- Job: the nose edge of a 400 kg robot that may drive into a wall and keep pushing.
- Datum: the centre of the nose's curve, and the underside of a 1.2 mm cover plate.
- The cover plate's front edge is an arc of 1,170 mm radius about the datum; it lies on the rail's top and can share the push.
- Five upright stays, 4 mm thick, meet the rail from behind, at 0, ±270 and ±540 mm across.
- A rubber strip, 22 mm high and 12 mm thick, lies on the front. Six M4 screws hold it, at ±5°, ±15° and ±25°, 15 mm below the cover plate.
- Push: 3,464 N at any point along the rail.
- Wet, corrosive air; 40 needed a year.

A flat bar rolled to one radius is the cheapest edge that follows the plate. I laser-cut a strip of 4 mm stainless 316, 30 mm high, and roll it to 1,170 mm outside. It covers the 22 mm rubber with 4 mm to spare above and below.

The bar cannot take the push alone. Between stays 270 mm apart it would see 3,464 × 270 / 8 = 117 N·m on 80 mm³, or 1,460 MPa. Welded along the cover plate's edge it becomes the flange of a deep, flat beam, and only has to spread the push into the plate and stays.

The 4 mm thickness gives the M4 screws one diameter of thread, so no nuts are needed behind. The threads are tapped after rolling. The last 20 mm at each end stay straight, beyond the outer stays.

The part in build123d (millimetres):

```python
"""Bumper rail. The origin is the centre of the nose's curve at half the rail's height, 15 mm below the cover plate's underside; +x points to the nose."""

from build123d import *

BUMPER_R = 1170
BAR_H, BAR_T, BAR_ANGLE, BAR_END = 30, 4, 28.5, 20
RUB_SCREWS = [-25, -15, -5, 5, 15, 25]  # degrees along the bumper


def strip_ends(path, t, start=(0, 0), heading=0):
    """The frame at the start of each length or bend of a strip, and at its end."""
    frames = [Pos(*start) * Rot(0, 0, heading)]
    for part in path:
        if isinstance(part, tuple):
            centre = Pos(0, part[1] + t if part[0] > 0 else -part[1])
            frames.append(frames[-1] * centre * Rot(0, 0, part[0]) * centre.inverse())
        else:
            frames.append(frames[-1] * Pos(part, 0))
    return frames


def strip(plane, path, t, start=(0, 0), heading=0):
    """The edge of bent sheet: lengths and (angle, inside radius) bends, with the metal left of the way."""
    frames = strip_ends(path, t, start, heading)
    with BuildSketch(plane) as edge:
        with BuildLine():
            for part, a, b in zip(path, frames, frames[1:]):
                for side in (Pos(0, 0), Pos(0, t)):
                    if isinstance(part, tuple):
                        middle = a * strip_ends([(part[0] / 2, part[1])], t)[1]
                        ThreePointArc(*[(f * side).position for f in (a, middle, b)])
                    else:
                        Line((a * side).position, (b * side).position)
            for end in (frames[0], frames[-1]):
                Line(end.position, (end * Pos(0, t)).position)
        make_face()
    return edge.sketch


def bumper_path(radius, t):
    start = Vector(radius, BAR_END).rotate(Axis.Z, BAR_ANGLE)
    return [BAR_END, (-2 * BAR_ANGLE, radius), BAR_END], t, (start.X, start.Y), BAR_ANGLE - 90


radius = BUMPER_R - BAR_T
t = BAR_T
height = BAR_H
hole = 4

with BuildPart() as band:
    extrude(strip(Plane.XY, *bumper_path(radius, t)), amount=height / 2, both=True)
    with Locations(*[Rot(0, 0, angle) * Pos(radius, 0) * Rot(0, 90, 0) for angle in RUB_SCREWS]):
        Cylinder(hole / 2, 4 * t, mode=Mode.SUBTRACT)

result = band.part
```
